A robot's lift carriage runs inside a closed column, while the arms' beam is outside. Two parts, left and right, reach through narrow slots and join them; this is the right one. Measure forward from the carriage's back face, up from its lower edge, and sideways from the middle.

- Carriage side, 44.5 sideways: M5 threads 5 forward at heights 12, 65, 95 and 125, and 35 forward at 12.
- Beam's saddle, also 44.5 sideways: from 71 to 131 forward and 82 to 127 high, with M5 threads at 79 and 119 forward, heights 91 and 118.
- Column slot, 56 to 59 forward: open from 42.5 to 50.8 sideways, over the full travel.
- Behind the carriage's back face: the lift's ball blocks, out to 44 sideways, and the column's spine, 16 back.
- A glide with an M5 stud, 44 forward at height 105, keeps the column's cover away.
- Load on this part: 34 N m of bending at the saddle's rear edge, and 90 N down.
- 100 a year.

Both neighbours are flush, so a flat plate does. Laser-cut 6061, 5 mm thick, leaves 1.3 mm to the slot's outer edge and 2 mm to the inner one.

The load bends the plate in its own plane, where it is stiff. Just behind the saddle it is 45 mm high: 34,000 / (5 x 45² / 6) = 20 MPa. The weakest section is 8 mm further forward, through the two rear saddle screws. Their countersunk holes take 13,350 of its 37,970 mm⁴, which leaves 24,620 / 22.5 = 1,094 mm³ and at most 34,000 / 1,094 = 31 MPa; 6061-T6 yields at about 240. Behind the saddle the lower edge slopes down to the carriage's bottom edge, so the plate gets deeper as the bending grows.

It spreads over the carriage from its lower edge to above the top screw. The five screws there stand up to 113 mm apart in height, and four more hold the saddle. All nine are countersunk, which leaves the outer face flat. The corners are rounded at 3 mm. The glide's stud screws into a thread in the plate. The left plate takes the other half of the load.

The model, in OpenSCAD:

```openscad
// Right side plate, in the robot's coordinates: x sideways from the middle, with this plate on the -x side, y backward, z up.
//
// The carriage's back face lies at y = 171 and its lower edge at z = 670.

$fn = 96;
eps = 0.01;

M = 5;
CLEAR = 5.5;
SUNK_HEAD = 2.24;  // ISO 10642: head diameter over thread diameter
CORE_W = 80;
SADDLE_W = 89;
SADDLE_BACK = 100;
SADDLE_Z = [752, 797];
SPINE_Y = 186;
RAIL_Y = SPINE_Y + 1;
BLOCK_H = 16;
BLOCK_Z = [735, 795];
CARRIAGE_Z = [670, 825];
CARRIAGE_T = 10;
CARRIAGE_FRONT = 126;
CARRIAGE_BACK = RAIL_Y - BLOCK_H;
SIDE_T = 5;
SIDE_R = 3;
GLIDE_STUD = 5;
GLIDE_AT = [127, 775];

SADDLE_HOLES = [for (y = [52, 92], z = [SADDLE_Z[0] + 9, SADDLE_Z[1] - 9]) [y, z]];
CARRIAGE_HOLES = [
    for (z = [CARRIAGE_Z[0] + 12, BLOCK_Z[0], BLOCK_Z[1], (BLOCK_Z[0] + BLOCK_Z[1]) / 2])
        [CARRIAGE_BACK - CARRIAGE_T / 2, z],
    [CARRIAGE_FRONT + 10, CARRIAGE_Z[0] + 12]
];

SIDE_BACK = CARRIAGE_BACK + 4;
SIDE_OUTLINE = [
    [SIDE_BACK, BLOCK_Z[1] + 12],
    [SADDLE_BACK + 20, SADDLE_Z[1]],
    [CORE_W / 2 + 3, SADDLE_Z[1]],
    [CORE_W / 2 + 3, SADDLE_Z[0]],
    [SADDLE_BACK + 6, SADDLE_Z[0]],
    [CARRIAGE_FRONT, CARRIAGE_Z[0]],
    [SIDE_BACK, CARRIAGE_Z[0]]
];

// Rounds the outer and the inner corners.
module fillet(r) {
    offset(r = r) offset(delta = -r)
        offset(r = -r) offset(delta = r)
            children();
}

// A hole up from z = 0, with its countersink there.
module countersink(m, d, depth) {
    sunk = SUNK_HEAD * m;
    rotate_extrude()
        polygon([
            [0, -eps],
            [sunk / 2 + eps, -eps],
            [d / 2, (sunk - d) / 2],
            [d / 2, depth + eps],
            [0, depth + eps]
        ]);
}

// Drawn flat as (y, z), with the outer face at the bottom.
module plate() {
    difference() {
        linear_extrude(SIDE_T)
            fillet(SIDE_R)
                polygon(SIDE_OUTLINE);

        for (p = concat(SADDLE_HOLES, CARRIAGE_HOLES))
            translate(p)
                countersink(M, CLEAR, SIDE_T);

        translate([GLIDE_AT[0], GLIDE_AT[1], -eps])
            cylinder(d = GLIDE_STUD, h = SIDE_T + 2 * eps);
    }
}

translate([-SADDLE_W / 2 - SIDE_T, 0, 0])
    rotate([90, 0, 90])
        plate();
```
